Between two lengths of busbar trunking lies a bolted joint. Its back needs a removable cover. Sizes are in mm, from the joint's middle unless stated.

- Housings: 130 wide and 140 high, with ends 196 to 204 apart.
- Seats: 61 behind centre on each housing, with M6 threads 14 from its end, 34 up and down. Gaskets and steel rings hold the cover 2.5 off them. The rings are welded to the cover before it is coated, and their seating faces stay bare to earth it.
- The housings' full-width side edges begin 27.5 from their ends.
- Top and bottom gaskets lie at 70 up and down, from 50 to 66 off centre. Across the gap this cover must support them at that level.
- Joint inside: reaches 59.5 back at mid-height, and 54.5 back at its upper and lower edges, which are 67.5 from centre.
- IP55, indoors, opened only with a tool.
- 400 a year.

The gap between housings can change by 8 mm, and the cover has to seal at both extremes. It is 1.5 mm galvanised steel, laser cut, folded and powder coated. On its rings it finishes level with the 130 mm housings and clears the joint by 4 mm.

It is 250 mm long. At a gap of 196 it clears the housings' side edges by 0.5 mm at each end, and at 204 it still overlaps each housing by 23 mm. The four slots are 10.5 x 7 mm, so an M6 screw can sit 2.25 mm either way.

Lips folded inward at top and bottom lie level with the housings and carry the gaskets across. They are 195 mm long, which leaves 0.5 mm at each end at 196. At 204 the gaskets span 4.5 mm there unaided. The lips are 10 mm deep and stop 0.5 mm short of the joint's edges. Reliefs at their ends let them fold, and lie under the side gaskets.

The part in FreeCAD (millimetres):

```python
"""Rear cover, drawn flat: x runs along the busbars, y up and down, and z to the back.
z = 0 is its inner face, 63.5 behind the joint's middle."""

import FreeCAD as App
import Part
from FreeCAD import Vector

SHEET, BEND_R = 1.5, 1.5
HEIGHT = 140
END_X = 370
BRACKET_LEG = 25
END_SCREW_X = 356
SCREW_Z = 34
SCREW_HOLE = 7
SCREW_SLOT = 10.5
JOINT_GAP, BOLT_Z = 200, 34
FLOAT = 2  # of pack and covers on each length, so that the joint takes 196 to 204
SIDE_LIP = 10
PORT_D = 32
JOINT_X = END_X + JOINT_GAP / 2
SIDE_L, SIDE_LIP_L = JOINT_GAP + 2 * BRACKET_LEG, JOINT_GAP - 2 * FLOAT - 1
BOTH = (1, -1)
BOLTS = [(0, s * BOLT_Z) for s in BOTH]
SIDE_SCREWS = [(e * (JOINT_X - END_SCREW_X), s * SCREW_Z) for e in BOTH for s in BOTH]


def trough(length, width, depth, t=SHEET, r=BEND_R):
    """U section by its outside sizes, along x: the back lies below z = 0 and the legs hang."""
    def block(w, top, radius):
        box = Part.makeBox(length, w, depth + top, Vector(-length / 2, -w / 2, -depth))
        bends = [e for e in box.Edges
                 if e.BoundBox.XLength > length / 2 and e.CenterOfMass.z > -depth / 2]
        return box.makeFillet(radius, bends)

    return block(width, 0, r + t).cut(block(width - 2 * t, -t, r))


def screw_slot():
    """Lets a cover float along the run."""
    r = SCREW_HOLE / 2
    x = SCREW_SLOT / 2 - r
    slot = Part.Wire([
        Part.LineSegment(Vector(-x, -r, 0), Vector(x, -r, 0)).toShape(),
        Part.Arc(Vector(x, -r, 0), Vector(x + r, 0, 0), Vector(x, r, 0)).toShape(),
        Part.LineSegment(Vector(x, r, 0), Vector(-x, r, 0)).toShape(),
        Part.Arc(Vector(-x, r, 0), Vector(-x - r, 0, 0), Vector(-x, -r, 0)).toShape(),
    ])
    return Part.Face(slot).extrude(Vector(0, 0, SHEET))


ports = False

part = Part.makeBox(SIDE_L, HEIGHT, SHEET, Vector(-SIDE_L / 2, -HEIGHT / 2, 0))
part = part.makeFillet(1, [e for e in part.Edges if e.BoundBox.ZLength > SHEET / 2])

relief_l, relief_w = SIDE_LIP_L + 2 * SHEET, 2 * (SHEET + BEND_R + 1)
for s in BOTH:  # bend reliefs
    corner = Vector(-relief_l / 2, s * HEIGHT / 2 - relief_w / 2, 0)
    part = part.cut(Part.makeBox(relief_l, relief_w, SHEET, corner))
for x, y in SIDE_SCREWS:
    part = part.cut(screw_slot().translated(Vector(x, y, 0)))

lips = trough(SIDE_LIP_L, HEIGHT, SIDE_LIP).translated(Vector(0, 0, SHEET))
part = part.fuse(lips).removeSplitter()

if ports:
    for x, y in BOLTS:
        part = part.cut(Part.makeCylinder(PORT_D / 2, SHEET, Vector(x, y, 0)))

result = part
Part.show(result)
```
